We have a lift carriage on four rollers that run in upright steel channels. Something has to take its side force against the channel's web, and keep each roller on its axle. That is your piece, one at each axle end.

The axle is 25 mm in diameter with an M8 thread in its end face. From that face to the web is 7.3 mm. Shims of 0.2 to 1.2 mm, nominally 0.8, go under your piece to suit the welded channels, and about 0.5 mm of play must remain. The roller is 56 mm across with a 32 mm bore, and the channel is 57 mm wide inside.

Side force reaches 3 kN on one piece, sliding at 50 mm/s. Lubrication can't be relied on. 800 a year.

Sliding on steel with little grease asks for a bearing metal, so the pad is phosphor bronze, turned from bar and left uncoated.

The gap sets the thickness: 7.3 mm less 0.8 of shim and 0.5 of play leaves 6 mm. At 38 mm across, the pad overlaps the roller's 32 mm bore and holds the roller on, yet stays well inside the 57 mm channel.

One countersunk M8 screw fixes it. The countersink opens to 18.9 mm, which puts the head 0.5 mm under the sliding face, so steel doesn't touch steel until that much has worn away.

A 1 mm chamfer leads the rim over unevenness in the web. What remains of the face is about 737 mm², so 3 kN presses with 4.1 MPa.

The part in CadQuery (millimetres):

```python
"""Thrust pad."""

import cadquery as cq

CLEAR = {3: 3.4, 4: 4.5, 5: 5.5, 6: 6.6, 8: 9, 10: 11, 12: 13.5}  # clearance holes, ISO 273 medium
PAD_T = 6

result = (
    cq.Workplane("XY")
    .circle(38 / 2)
    .extrude(PAD_T)
    .faces("<Z")
    .edges()
    .chamfer(0.5)
    .faces(">Z")
    .edges()
    .chamfer(1)
    .faces(">Z")
    .workplane()
    .cskHole(CLEAR[8], 2.24 * 8 + 1, 90)
)
```
